The motor of a small propeller aircraft needs a mount between itself and a thin nylon cowl.

- Seat in the cowl: a round recess of 45 mm, open to the rear, with a front lip whose opening is 34.8 mm. The part goes in from behind.
- Motor, behind the part: a flat face with a pilot of 10 mm diameter and 2 mm height, and four M3 threads, 6.5 mm deep, on a 25 mm circle. It is screwed on from the front.
- Propeller thrust pulls forward with 38 N, and the torque peaks at 0.85 N m.
- A hard landing puts 67 N across the shaft.
- The motor runs hot, and the nylon must not carry its screws.
- Annual need: 60.

Heat and a flat seat decide the material. Phenolic laminate keeps its stiffness next to a hot motor, passes on little heat to the nylon and bonds well. A disc can be milled complete from sheet, with the dust drawn off. It must not be laser-cut: the resin chars, and gives off phenol and formaldehyde.

It is 44.8 mm across, for a recess of 45 mm. Thrust presses it against the cowl's front lip, so the glue is not pulled off. The ring of contact has 625 mm², and 0.85 N m at a radius of about 20 mm loads that glue with only 0.07 MPa.

At 2.5 mm the disc is thicker than the motor's 2 mm pilot, which centres in a 10.2 mm hole without standing out in front. An M3 x 8 screw then reaches 5.5 mm into the motor's 6.5 mm threads. The four screw holes are 3.4 mm, and their heads lie inside the lip's opening. Four further openings of 7 mm lie between them, with at least 4.8 mm of laminate to the next hole.

The part in OpenSCAD (millimetres):

```openscad
// Firewall.

$fn = 96;

FIREWALL_T = 2.5;
FIREWALL_D = 44.8;
MOTOR_PCD = 25;
MOTOR_PILOT = 10;
eps = 0.01;

module polar(diameter, angles) {
    for (a = angles)
        rotate([0, 0, a])
            translate([diameter / 2, 0, 0])
                children();
}

module hole(r) {
    translate([0, 0, -eps])
        cylinder(r = r, h = FIREWALL_T + 2 * eps);
}

difference() {
    cylinder(d = FIREWALL_D, h = FIREWALL_T, $fn = 192);
    hole(MOTOR_PILOT / 2 + 0.1);
    polar(MOTOR_PCD, [45, 135, 225, 315])
        hole(3.4 / 2);
    polar(2 * 13.5, [0, 90, 180, 270])
        hole(3.5);
}
```
